The larger eye of a desktop robot needs a dark, glossy, see-through front that bulges like a real eye and shows a lens behind it. It drops from behind into a round pocket 40.15 mm across, against a front lip 1.2 mm thick whose opening is 37.8 mm and widens forward. A cup then presses on its back with a ring from 37.2 to 39.8 mm across. From that back face, the lens inside reaches no further forward than the face itself. People will touch and wipe the eye, and it lives indoors; 10,000 are needed a year, and no mark of manufacture may show from the front.

Gloss and clarity decide the material: tinted acrylic takes the polish of the mould and resists wiping better than softer clear plastics. At this volume I mould it in a polished cavity.

The shape is a shallow shell on a flat flange. The flange is 40 mm across and 1.5 mm thick, and lies between lip and cup, so the dome needs no screws or glue. The curved part starts at 37.5 mm across, just inside the lip's opening, and rises 4.5 mm above the flange.

The inner surface follows the outer one, which makes the wall 1.6 mm thick at the crown and, measured square to its slope, 1.35 mm where it meets the flange. So nearly even a wall fills and shrinks evenly, and it does not act as a strong lens in front of the pupil.

The gate has to leave its mark somewhere. I cut a flat 0.6 mm deep on the flange's edge, so the stub stays inside the pocket, behind the lip.

The model, in build123d:

```python
"""Large dome."""

import math
from build123d import *

CUT = Mode.SUBTRACT
DRAFT = 1.0
EYES = ((-32.0, 43.0, 40.0, 4.5), (32.6, 33.6, 30.0, 3.5))
DOME_T = 1.5
GATE_FLAT = 0.6  # a flat on each dome's flange, behind the rim, leaves room for the gate's stub


def slope(degrees):
    return math.tan(math.radians(degrees))


def tapered(x0, x1, y0, y1, z0, z1, draft=DRAFT):
    """A rib or pocket with these sides at z0 that narrows toward z1, above or below."""
    ends = [(z0, 0), (z1, abs(z1 - z0) * slope(draft))]
    low, high = ([(x0 + e, y0 + e, z), (x1 - e, y0 + e, z), (x1 - e, y1 - e, z), (x0 + e, y1 - e, z)] for z, e in ends)
    sides = [[low[k - 1], low[k], high[k], high[k - 1]] for k in range(4)]
    solid = Solid(Shell([Face(Wire.make_polygon(corners)) for corners in (low, high, *sides)]))
    return solid.fix()


eye = EYES[0]

r, crown = eye[2] / 2, eye[3]
edge = r - 1.25

def arc(start, rise):
    radius = (edge**2 + rise**2) / (2 * rise)
    return RadiusArc((edge, start), (0, start + rise), -radius)

with BuildPart() as lens:
    with BuildSketch(Plane.XZ):
        with BuildLine():
            Polyline((edge, 0), (r, 0), (r - 0.05, DOME_T), (edge, DOME_T))
            add([arc(0, crown - 0.1), arc(DOME_T, crown)])
            Line((0, crown - 0.1), (0, DOME_T + crown))
        make_face()
    revolve()
    add(tapered(r - GATE_FLAT, r + 1, -r, r, 0, DOME_T, -DRAFT), mode=CUT)

result = lens.part
```
